A drone motor needs a seat on top of two upright cheeks. The seat carries its thrust and stops it from twisting.

Datum: the motor's axis, with x along the arm.
- Motor: flat face on top; four M4 threads on a 42.4 mm circle, two on the x axis and two on the y axis.
- Cheeks: 2 mm thick, centred at y = ±11, under the seat. Each has a tab 14 mm long, centred on x = 0 and 1.8 mm high.
- Clamp: a spring steel bar under the cheeks holds the seat down on them. Its two M4 screws rise at (0, ±21.2), through spacers 8 mm across that press on the seat from below, and through the seat into the motor.
- Three 3 mm leads come down from the motor at (-16, -7), (-16, 7) and (-11.7, 7.4). It should not matter which way round the seat is fitted.
- A screw head on the axis, 5.7 mm across, dips 0.15 mm below the motor's face and turns.
- Room: 28 mm radius.
- Loads: 90 N upward, 1.1 N m about the axis.
- Quantity: 16,000 a year.

This is a disc with openings, so I stamp it from 2 mm 7075-T6 sheet, pierced and then blanked. The 2 mm covers the cheeks' 1.8 mm tabs, which therefore never touch the motor.

Two slots, 14.2 x 2.2 mm, fit over the tabs with 0.1 mm of play all round. They take the torque: 1.1 N m over 22 mm is 50 N on each tab, so the screws need not resist it by friction alone. The tabs don't hold the plate down against the 90 N of thrust. The clamp does that: its screws tie motor, plate and bar together round the cheeks.

The disc is 53 mm across, inside the 28 mm radius. The leads rise through notches open to the rim, 5.2 mm wide, so they can be laid in sideways. I cut four, mirrored about both axes, and the plate then fits either way round. Between each pair stays a tongue 8.8 mm wide for a motor screw. Its 4.5 mm hole leaves 2.15 mm on each side, a little more than the sheet's thickness, which suits piercing. The 12 mm hole in the middle clears the turning screw head.

The model, in build123d:

```python
"""Motor plate."""

import math
from build123d import *

PLATE_T = 2
CHEEK_T = 2
M4_CLEAR = 4.5
TAB_PLAY = 0.2
TUBE = 20
TAB_L = 14
MOTOR_PLATE_R, MOTOR_PLATE_HOLE = 26.5, 12
NOTCH_W, NOTCH_END, NOTCH_AT = 5.2, 9.5, 7  # the leads rise through the motor plate, whichever way round it lies
MOTOR_PATTERN = 30  # four M4 on a 30 mm square
MOTOR_BOLT_R = MOTOR_PATTERN / math.sqrt(2)

with BuildPart() as plate:
    with BuildSketch() as outline:
        Circle(MOTOR_PLATE_R)
        with GridLocations(2 * MOTOR_PLATE_R, 2 * NOTCH_AT, 2, 2):
            RectangleRounded(2 * (MOTOR_PLATE_R - NOTCH_END), NOTCH_W, 2, mode=Mode.SUBTRACT)
        fillet([v for v in outline.vertices() if abs(math.hypot(v.X, v.Y) - MOTOR_PLATE_R) < 0.01 and abs(v.Y) > 1], 2.5)
        with GridLocations(0, TUBE + CHEEK_T, 1, 2):
            Rectangle(TAB_L + TAB_PLAY, CHEEK_T + TAB_PLAY, mode=Mode.SUBTRACT)
    extrude(amount=PLATE_T)
    Hole(MOTOR_PLATE_HOLE / 2)
    with PolarLocations(MOTOR_BOLT_R, 4):
        Hole(M4_CLEAR / 2)

result = plate.part
```
